The shoulder of a robot arm has a hollow motor shaft that spins at 2900 rpm round its cables. This part shields the cables and carries the output's position to the encoder. z = 0 is the face of the joint's output flange, to which the part is fixed.

- Flange: 18 mm H7 bore, z = 2 to 29, with a 14 mm hole in front of it.
- Lip seal for a 20 mm shaft, z = 51 to 55.
- Motor shaft: bore 21 mm, z = 55 to 160.
- Ball bearing 17 × 23 × 4, z = 160.5 to 164.5.
- Encoder ring: bore 17 mm, z = 164.5 to 168.3, with a flat 7.915 mm from the axis that starts at z = 165.
- Lock nut M17 × 1, 5 mm thick, clamps ring and bearing.
- A cover stands over the end at z = 174.5.
- A PTFE liner of 14 mm outside diameter lies inside.
- Quantity: 200 a year.

The liner needs a 14 mm bore and the motor shaft leaves 21 mm, so the wall can't pass 3.5 mm. Steel keeps so thin and long a tube straight, and a seal's lip would wear aluminium. I turn it from 42CrMo4 and grind three lands.

The front land is 18.04 mm and is pressed into the flange over 27 mm, so it needs no screws in a place where none would fit. The middle land is 19.9 mm. The seal runs on it, and it clears the spinning shaft by 0.55 mm all round. The chamfer on its rear edge starts at 19.3 mm, and the seal's lip, about 19 mm when free, would catch there as the motor slides on over the tail. So I have the motor fitted over a smooth sleeve, 17.1 mm inside and 19.9 mm outside, which covers the tail. Past the tube's end its bore narrows to 14 mm, which still passes the cables, and its outside tapers to 16 mm. It is drawn off to the rear once the motor is in place, and is needed again whenever the motor is refitted. A longer taper on the land couldn't replace it: on the bare 17 mm tail the lip can lie 1 mm off centre, and would still meet the shoulder that the bearing needs.

The tail is 16.99 mm, for bearing, encoder ring and thread. The step in front of it is the shoulder against which the nut clamps both. A flat 7.9 mm from the axis clocks the encoder ring and leaves 0.9 mm of wall. It starts 0.3 mm behind the bearing, whose seat stays fully round.

The tube ends at z = 174, just past the nut.

CAD program (OpenSCAD, mm):

```openscad
// Shoulder cable tube.

$fn = 96;

TIGHT = 0.02;  // half of it is the tail's clearance in bearing and encoder ring
TUBE_TIGHT = 0.04;  // interference of a cable tube in its flange
FLANGE_DISC = 8;
GEAR_SPIGOT = 3;
ADAPTER = 9;
MOTOR_BACK = 9;
MOTOR_BEARING = 7;
BRAKE = 15;
BRAKE_FLANGE = 3;
POST = 20;
AIR_GAP = 0.7;
TUBE_BEARING = 4;

// shoulder: size 40 strain wave set, with the large drive's motor, brake, encoders and board
bearing_width = 15;
web = 8;
ring = 22;
gear_width = 25;
stack = 30;
stack_gap = 3;
winding = 7;
tube = 20;
tube_bore = 14;
tube_spigot = 18;
tube_journal = 17;
tube_flat = 7.9;
nut = [28, 5];

// height of each layer of the drive
bearing_z = FLANGE_DISC + 1;
web_z = bearing_z + bearing_width;
ring_z = web_z + web;
cup_z = web_z + 2;
gear_z = ring_z + ring;
adapter_z = gear_z + gear_width;
motor_z = adapter_z + ADAPTER;
front_z = motor_z + 1;
stack_z = front_z + MOTOR_BEARING + stack_gap;
wall_z = stack_z + stack + winding + 1;
brake_z = wall_z + MOTOR_BACK;
shaft_end = brake_z + BRAKE + 3.5;
reader_z = brake_z + BRAKE_FLANGE + POST;
code_z = reader_z - AIR_GAP;
tube_end = code_z + nut[1] + 0.7;

TUBE_START = 2;
edge = 0.3;  // chamfer of the square outer corners
eps = 0.01;

// Radius and end of the three ground lands: for the flange, the seal, and the bearing and code ring.
flange_r = (tube_spigot + TUBE_TIGHT) / 2;
flange_end = cup_z + GEAR_SPIGOT + 1;
seal_r = (tube - 0.1) / 2;
seal_end = shaft_end - TUBE_BEARING;
tail_r = (tube_journal - TIGHT / 2) / 2;
bore_r = tube_bore / 2;

module cut_flat(flat, start, end) {
    translate([flat, -2 * flat, start])
        cube([5, 4 * flat, end - start + eps]);
}

// The seal's lip passes the tail and the shoulder behind the middle land on a fitting sleeve.
module cable_tube_profile() {
    polygon([
        [bore_r + edge, TUBE_START],
        [flange_r - edge, TUBE_START],
        [flange_r, TUBE_START + edge],
        [flange_r, flange_end],
        [seal_r - edge, flange_end],
        [seal_r, flange_end + edge],
        [seal_r, seal_end - edge],
        [seal_r - edge, seal_end],
        [tail_r, seal_end],
        [tail_r, tube_end - edge],
        [tail_r - edge, tube_end],
        [bore_r + edge, tube_end],
        [bore_r, tube_end - edge],
        [bore_r, TUBE_START + edge]
    ]);
}

difference() {
    rotate_extrude() cable_tube_profile();
    cut_flat(tube_flat, shaft_end + 0.3, tube_end);
}
```
